This gear sits on a servo motor and drives the large wheel of a robot's first joint, in a closed, greased room.

- Wheel: 75 teeth, module 2, 20°, 16 wide. Its axis is 100 from the motor's, and its teeth lie 40 to 56 from the motor's flange.
- Motor shaft: 22 across, 55 long from the flange, with a 6 mm parallel key.
- Motor and gear go in together, through a hole of 60.
- Peak torque is 11.7 N m, in both directions, at up to 2,975 rpm. Play between the teeth shows at the welding torch, so keep it small.

One per arm, two arms per station: 100 a year.

Centres of 100 with a 75-tooth wheel of module 2 leave 25 teeth, a pitch circle of 50 and a tip of 54. That passes the 60 hole.

At the peak the teeth carry 11.7 / 0.025 = 468 N, and the root sees about 468 / (16 × 2 × 0.34) = 43 MPa. Strength is therefore no problem. Wear at nearly 3,000 rpm is, because it would open the backlash. So I use 16MnCr5, hobbed and case-hardened at the teeth, with the bore ground afterwards. The teeth are thinned by only 0.1.

They are 18 wide, 1 more than the wheel on each side, so small errors in height don't matter. A hub of 40 runs back toward the motor and makes the gear 44 long, for a long grip on the shaft. It is smaller than the 45 root circle, so the hob runs out freely. An M6 set screw in the hub, a quarter turn from the keyway, stops it from creeping along the shaft.

The keyway is drawn only 2.55 deep, and the key stands 2.5 out of the shaft. It must be broached to the 2.8 of DIN 6885, or the key may touch its floor and push the gear off centre.

CAD program (FreeCAD, mm):

```python
"""Pinion. z = 0 is its toothed end, 57 from the motor's flange; z runs back toward the motor."""

import math
import FreeCAD as App
import Part
from FreeCAD import Vector

Y, Z = Vector(0, 1, 0), Vector(0, 0, 1)


def polar(radius, angle):
    return Vector(radius * math.cos(math.radians(angle)), radius * math.sin(math.radians(angle)), 0)


def rod(d, z0, z1):
    return Part.makeCylinder(d / 2, z1 - z0, Vector(0, 0, z0))


# AC servo motor 2 kW 400 V 6 A, 6.4 N m, 130 frame
BIG_SERVO_SHAFT = 22  # diameter
BIG_SERVO_KEY = 6


def keyed(shaft, key, z0, z1, play=0):
    """A shaft with its parallel key toward +x, or with play the bore that takes it. This bore's keyway is drawn 2.55 deep; broach it to the 2.8 of DIN 6885."""
    bar = Part.makeBox(shaft / 2 + 0.4 * key + 8 * play, key + play, z1 - z0, Vector(0, -(key + play) / 2, z0))
    return rod(shaft + play, z0, z1).fuse(bar).removeSplitter()


MODULE = 2
PINION_TEETH = 25
GEAR_WIDTH = 16
BACKLASH = 0.1


def spur(teeth):
    """An involute wheel of 20 degrees with a tooth on +x."""
    pitch = MODULE * teeth / 2
    base, tip, root = pitch * math.cos(math.radians(20)), pitch + MODULE, pitch - 1.25 * MODULE
    involute = lambda r: math.sqrt(max(r * r / base / base - 1, 0)) - math.acos(min(base / r, 1))
    half = lambda r: math.degrees((math.pi * MODULE / 2 - BACKLASH) / (2 * pitch) + involute(pitch) - involute(r))
    start, edges = max(base, root), []
    middle = (start + tip) / 2
    for k in range(teeth):
        a, after = 360 * k / teeth, 360 * (k + 1) / teeth
        if start > root:
            edges.append(Part.makeLine(polar(root, a - half(root)), polar(start, a - half(start))))
        edges.append(Part.Arc(*[polar(r, a - half(r)) for r in (start, middle, tip)]).toShape())
        edges.append(Part.makeLine(polar(tip, a - half(tip)), polar(tip, a + half(tip))))
        edges.append(Part.Arc(*[polar(r, a + half(r)) for r in (tip, middle, start)]).toShape())
        if start > root:
            edges.append(Part.makeLine(polar(start, a + half(start)), polar(root, a + half(root))))
        edges.append(Part.makeLine(polar(root, a + half(root)), polar(root, after - half(root))))
    return Part.Face(Part.Wire(edges))


PINION_HUB = 40
PINION_LENGTH = 44
PINION_SET_SCREW = 6
SET_SCREW_DEPTH = (PINION_HUB - BIG_SERVO_SHAFT) / 2 + 1

pinion = spur(PINION_TEETH).extrude(Z * (GEAR_WIDTH + 2))
pinion = pinion.fuse(rod(PINION_HUB, GEAR_WIDTH + 2, PINION_LENGTH)).removeSplitter()
pinion = pinion.cut(keyed(BIG_SERVO_SHAFT, BIG_SERVO_KEY, 0, PINION_LENGTH, 0.02))

# the set screw's hole runs from the bore out past the hub
set_screw = Part.makeCylinder(PINION_SET_SCREW / 2, SET_SCREW_DEPTH + 1,
                              Vector(0, PINION_HUB / 2 - SET_SCREW_DEPTH, PINION_LENGTH - 10), Y)
pinion = pinion.cut(set_screw).removeSplitter()

result = pinion
Part.show(result)
```
